This panel closes the underside of a floor-mounted braking resistor and lets cooling air up to its 2.5 kW grids. Datum: housing centre, X across, Y along, Z up from the underside of the side plates' tabs.

- Tabs: 3.1 mm pilots for ST3.9 screws at X ±107, Y ±226. The panel sets the plates' spacing.
- Terminal bracket: its foot rests on the panel, Y −172 to −152, with like pilots at X −90, 0, 100, Y −160. 6 Nm on a stud can load outer screws with 6/0.19 = 32 N.
- Grids: X ±70.5, Y −139 to 191.
- Signal cable: from X 125, Y −216, Z 31 to X −60, tied down below live studs at X 30 and 66.
- Room: X ±123.5, Y ±238, Z −4.8 to 15.
- Floor: the side plates' flanges stand on it at Z −10 and close the long sides; the cover's mesh ends stop 4.2 mm above it, and their lowest 33 holes, 5 mm wide, reach 3.4 mm higher.

No 12.5 mm ball may pass. The screws must earth it. Indoors, 40 °C; 1,000 a year.

Air has to enter along the grids, while a 12.5 mm ball stays out. I use 150 slots of 22 × 8 mm, about 150 × 1.62 = 243 cm² of opening. They run from Y −130.5 to 206.5, so none lies under the terminals or the bracket's foot. With the flanges straight on a closed floor, though, they starve: only the gaps under the cover's ends and the lowest row of holes in each feed them, about 2 × (24.7 × 0.42 + 33 × 0.5 × 0.34) = 32 cm². I therefore ask the side plates' designer for two steel rails to go with each housing, 25 mm wide, 50 mm high and as long as the flanges. They lie under the flanges, held by the same M8 floor bolts, 50 mm longer, and open 2 × 24.7 × 5.42 = 268 cm² under the cover's ends, more than the slots themselves. Without the rails the housing may be used only over a floor opening as large as the field of slots.

So many equal slots suit a turret punch, one hit each, with a laser for the outline. The material is 1.5 mm galvanised sheet: its bare zinc earths the panel through the screws, with no paint to scrape off.

Both long edges are bent up into 15 mm rims, which stiffen the panel against the bracket's 32 N. They end 13.5 mm above the tabs' underside, within the 15 mm allowed. The seven screw holes are 4.5 mm, which gives the 3.9 mm screws 0.6 mm of play.

Two bridges, 5 mm wide and raised 4 mm, leave 2.5 mm for a cable tie. At X 5 and 70, in line with its entry, they hold the cable below the studs.

The part in CadQuery (millimetres):

```python
"""Guard, in the housing's axes: x is the brief's X, z is its Y, and y points down, with the tabs' underside at y = TAB_Y."""

import cadquery as cq

CLEARANCE = 4.5
T = 1.5
TAB_X = 107
TAB_Y = 236
TAB_SCREW_Z = 226
GLANDS = [(163, -216), (205, -216)]
GUARD_W, GUARD_L, GUARD_RIM = 246, 472, 15
VENT, VENT_PITCH, VENT_COUNT, VENT_Z = (22, 8), (35, 15), (10, 15), 38
BRIDGE_L, BRIDGE_W, BRIDGE_H, BRIDGES_X, BRIDGE_Z = 24, 5, 4, (70, 5), GLANDS[1][1]  # the trip cable is tied down to these, clear of the studs
BRACKET_Z = -172
BRACKET_SCREW_Z = BRACKET_Z + 12
FOOT_SCREWS_X = (-90, 0, 100)


def channel(width, height, radius):
    """A bar along z, reaching from the open edge of the rims toward +y, with its two corners at +y rounded."""
    return (
        cq.Workplane("XY", origin=(0, TAB_Y + T - GUARD_RIM, 0))
        .box(width, height, GUARD_L, centered=(True, False, True))
        .edges("|Z and >Y")
        .fillet(radius)
    )


guard = channel(GUARD_W, GUARD_RIM, 2 * T).cut(channel(GUARD_W - 2 * T, GUARD_RIM - T, T))

vents = (
    cq.Workplane("ZX", origin=(0, TAB_Y, VENT_Z))
    .rarray(*VENT_PITCH, *VENT_COUNT)
    .slot2D(*VENT)
    .extrude(T)
)
screws = (
    cq.Workplane("ZX", origin=(0, TAB_Y, 0))
    .rarray(2 * TAB_SCREW_Z, 2 * TAB_X, 2, 2)
    .circle(CLEARANCE / 2)
    .pushPoints([(BRACKET_SCREW_Z, x) for x in FOOT_SCREWS_X])
    .circle(CLEARANCE / 2)
    .extrude(T)
)
guard = guard.cut(vents).cut(screws)

bridge = (
    cq.Workplane("XY")
    .polyline([
        (-BRIDGE_L / 2, 0),
        (BRIDGE_L / 2, 0),
        (BRIDGE_L / 2 - BRIDGE_H, -BRIDGE_H),
        (-BRIDGE_L / 2 + BRIDGE_H, -BRIDGE_H),
    ])
    .close()
    .extrude(BRIDGE_W / 2, both=True)
)
for x in BRIDGES_X:
    guard = guard.union(bridge.translate((x, TAB_Y, BRIDGE_Z)))
    guard = guard.cut(bridge.translate((x, TAB_Y + T, BRIDGE_Z)))

result = guard
```
